When a radiator cap is locked, this ring closes the bottom of the filler neck. It is replaced by nobody, so it must last with the cap. Depths are in mm below the flat metal flange that backs it.

- Holder: a boss with a 24 waist next to the flange, widening at about 45° to 26.5, and 3.3 deep. The ring is pushed on over it without glue.
- A crimped metal rim surrounds its back: 34.2 inside, 38 outside, 0.46 deep.
- Neck: seat bead 30.7–31.0 across, throat 28.3, bore at least 41.15.
- The standard allows the extended seal to end between 1.93 and 2.82 deep; play in the cap lets the holder drop a further 0.15.
- It is pressed on the bead with 82 N for years, and with up to 250 N for a moment. It does not turn on the bead.
- Coolant: glycol, 124 kPa, -40 to 130 °C.
- 1,000,000 pieces a year.

Hot glycol and years of squeeze point to EPDM, compression moulded because the section is not flat.

The bore is 23.2 mm, stretched about 3% on the 24 mm waist. After 0.7 mm it opens at 45° to follow the boss, so the bulge holds the ring without glue.

The sealing face is 2.5 mm deep and flat from 26.8 to 37 mm, which covers the bead with room for the valve to sit off centre. At 82 N the bead presses with 82 / (π × 30.85) = 0.85 N/mm. The back is 33 mm across: it reaches past the bead, so the rubber there is backed by metal, and fits inside the crimped rim.

Outside the back, the ring's top slopes down under the rim to a thin lip, 37 mm across. The lip ends 2.5 mm deep, level with the sealing face, and 2.65 mm when the holder drops in its play. That leaves 0.17 mm to the standard's limit, enough for the ±0.15 mm or so by which a moulded ring's depth varies. A lip that drooped 0.3 mm below the face would pass the limit by 0.13 mm with the play, and a droop of 0.1 mm would leave only 0.07 mm for the moulding. Flash is kept to the bore and the lip's top edge, away from the sealing face.

CAD program (FreeCAD, mm):

```python
"""Lower seal. Its bore snaps behind the retainer's boss, and its flat face meets the neck's seat bead."""

from math import radians, tan
import FreeCAD as App
import Part
from FreeCAD import Vector

PLATE_T = 0.46
BOSS_LEAN = 45
SEAL_D, SEAL_EDGE = 37, 0.8
SEAL_DROOP = 0  # the lip stays level with the sealing face, to keep within the standard's depth
SEAL_T, SEAL_BACK_D, SEAL_FACE_D, SEAL_LAND = 2.5, 33, 35, 0.3
SEAL_BORE, SEAL_BORE_H = 23.2, 0.7  # stretched onto the boss
BEND_R = 0.5  # rounds the bore's top edge, to fit the bend between boss and flange

bore, back, lip = SEAL_BORE / 2, SEAL_BACK_D / 2, -SEAL_T - SEAL_DROOP
mouth = bore + (SEAL_T - SEAL_BORE_H) * tan(radians(BOSS_LEAN))
points = [(bore, 0), (bore, -SEAL_BORE_H), (mouth, -SEAL_T), (SEAL_FACE_D / 2, -SEAL_T), (SEAL_D / 2 - SEAL_LAND, lip),
          (SEAL_D / 2, lip), (SEAL_D / 2, lip + SEAL_EDGE), (back, -PLATE_T), (back, 0)]
profile = Part.Face(Part.makePolygon([Vector(x, 0, z) for x, z in points + points[:1]]))
seal = profile.revolve(Vector(0, 0, 0), Vector(0, 0, 1), 360).removeSplitter()
bore_top = [e for e in seal.Edges if isinstance(e.Curve, Part.Circle)
            and abs(e.Curve.Radius - bore) < 1e-4 and abs(e.Curve.Center.z) < 1e-4]
seal = seal.makeFillet(BEND_R, bore_top)

result = seal
Part.show(result)
```
